- Carries and drives one 125 mm wheel of an outdoor robot at 44 rpm. The same part serves all eight wheels, so 8,000 are needed a year.
- Datum: the bearing housing's mounting face; plus is toward the wheel.
- Bearings 6202, bore 15 mm, at 0 to 11 and 44 to 55, with a loose spacer between them. They can go on only from the gear end.
- Lip seal for a 20 mm shaft, at 56 to 63.
- Gear end: a spur gear or plain spacer from 0 to -19, then a bevel gear to -32.5. Bores are 15 mm, keys 5 mm wide; an M6 screw and washer clamp them.
- Wheel: a metal sleeve, 13 mm bore with a 5 mm keyway, from 68 to 130, clamped by an M6 screw with 6 kN.
- Torque: 20 N m at most.
- Radial load: 280 N anywhere from 20 to 130, or 425 N near 35.
- Sand, dew and rain at the wheel end.

Water reaches the wheel end, so the shaft is 303 stainless, turned from both ends. Journals and seal land are ground between centres. But 303 stays soft, and a lip seal that meets sand wants a land of about 55 HRC, or a groove wears in and it leaks. So the land is hard-chromed, 0.05 mm thick when ground to 20 mm; the chrome has about 850 HV, and 55 HRC is about 600 HV. The collar is turned 0.1 mm under size first. The chrome runs on over its taper, and the rest of the shaft is masked.

A 20 mm collar from 55 to 68 does three jobs: it stops the bearings, runs in the seal and backs the wheel sleeve. Its last 2 mm taper to 17.7 mm to lead into the seal; on an edge of 19 mm, which is 1.3 mm wider, the lip could catch. The screw presses the sleeve on the face that is left with about 67 MPa, which an aluminium sleeve bears.

Journals are 15.01 mm for a light press. The rest of that diameter is 14.97 mm, so gears and spacer slide on. Three keyseats lie in one line.

The wheel seat ends at 115, which is 15 mm short of the sleeve, so the screw clamps the sleeve and has length to stretch. Bending is worst at the wheel's keyseat: 280 N x 58.5 mm gives 16.4 N m, or about 105 MPa.

The part in FreeCAD (millimetres):

```python
"""Wheel shaft."""

import FreeCAD as App
import Part
from FreeCAD import Vector

WHEEL_W = 110
WHEEL_GAP = 20
EDGE_BREAK = 0.5
SLIP = 0.03  # taken off a shaft or pilot that slides into its bore
TIGHT = 0.01  # added to a bearing journal
PITCH = {3: 0.5, 4: 0.7, 5: 0.8, 6: 1, 8: 1.25}
SHAFT_D, SHAFT_COLLAR, SHAFT_FROM, SHAFT_THREAD = 15, 20, -32, 14  # the collar is the seal's land, hard-chromed and ground to this size, and the wheel's shoulder
BEARING_W = 11
BEARING_PITCH = 44
SEAL_LEAD, SEAL_LEAD_D = 2, 17.7  # the taper's length, and its small end, which meets the seal's lip first
KEY_W = 5
KEY_SUNK = 3
WHEEL_SEAT_D = 13
SHAFT_KEYS = [(-25, 12), (-10, 12), (84, 25)]  # middle and length: mitre gear, wheel gear, wheel
SLEEVE_L = 62
WHEEL_END = WHEEL_GAP + WHEEL_W
SHAFT_TO = WHEEL_END - 15  # the screw stretches over the rest; its 6 kN press the sleeve on the collar with 67 MPa


def half_section(points):
    """A turned piece's half section, from (radius, z) points."""
    corners = [Vector(r, 0, z) for r, z in points]
    return Part.Face(Part.makePolygon(corners + corners[:1]))


def drill(d, depth, start, direction):
    return Part.makeCylinder(d / 2, depth, start, direction)


def tap(d, depth, start, direction):
    """A blind thread, drilled three pitches deeper."""
    return [drill(d, depth, start, direction),
            drill(d - PITCH[d], depth + 3 * PITCH[d], start, direction)]


def keyseat(d, middle, length, width=KEY_W, sunk=KEY_SUNK):
    """The floor of a keyseat on the +x side of a shaft."""
    x, r = d / 2 - sunk, width / 2
    low, high = middle - length / 2, middle + length / 2
    a, b = Vector(x, -r, low + r), Vector(x, r, low + r)
    c, e = Vector(x, r, high - r), Vector(x, -r, high - r)
    outline = [Part.Arc(a, Vector(x, 0, low), b), Part.LineSegment(b, c),
               Part.Arc(c, Vector(x, 0, high), e), Part.LineSegment(e, a)]
    return Part.Face(Part.Wire([curve.toShape() for curve in outline]))


def shaft_profile():
    """The wheel shaft from the gear end to the wheel end: a slip fit for the gears, k6 journals with a relief between them, the collar, and the wheel's seat."""
    c, slip, journal, outer = EDGE_BREAK, (SHAFT_D - SLIP) / 2, (SHAFT_D + TIGHT) / 2, BEARING_PITCH + BEARING_W
    collar, seat, shoulder = SHAFT_COLLAR / 2, (WHEEL_SEAT_D - SLIP) / 2, WHEEL_END - SLEEVE_L
    return [(slip - 2 * c, SHAFT_FROM), (slip, SHAFT_FROM + 2 * c), (slip, -1), (journal, 0), (journal, BEARING_W), (slip, BEARING_W + 1), (slip, BEARING_PITCH - 1), (journal, BEARING_PITCH),
            (journal, outer), (collar, outer), (collar, shoulder - SEAL_LEAD), (SEAL_LEAD_D / 2, shoulder), (seat, shoulder), (seat, SHAFT_TO - 2 * c), (seat - c, SHAFT_TO)]


section = half_section([(0, SHAFT_FROM), *shaft_profile(), (0, SHAFT_TO)])
shaft = section.revolve(Vector(0, 0, 0), Vector(0, 0, 1), 360)
for d, key in zip((SHAFT_D, SHAFT_D, WHEEL_SEAT_D), SHAFT_KEYS):
    shaft = shaft.cut(keyseat(d, *key).extrude(Vector(KEY_W, 0, 0)))
for z, direction in ((SHAFT_TO, Vector(0, 0, -1)), (SHAFT_FROM, Vector(0, 0, 1))):
    for hole in tap(6, SHAFT_THREAD, Vector(0, 0, z), direction):
        shaft = shaft.cut(hole)

result = shaft
Part.show(result)
```
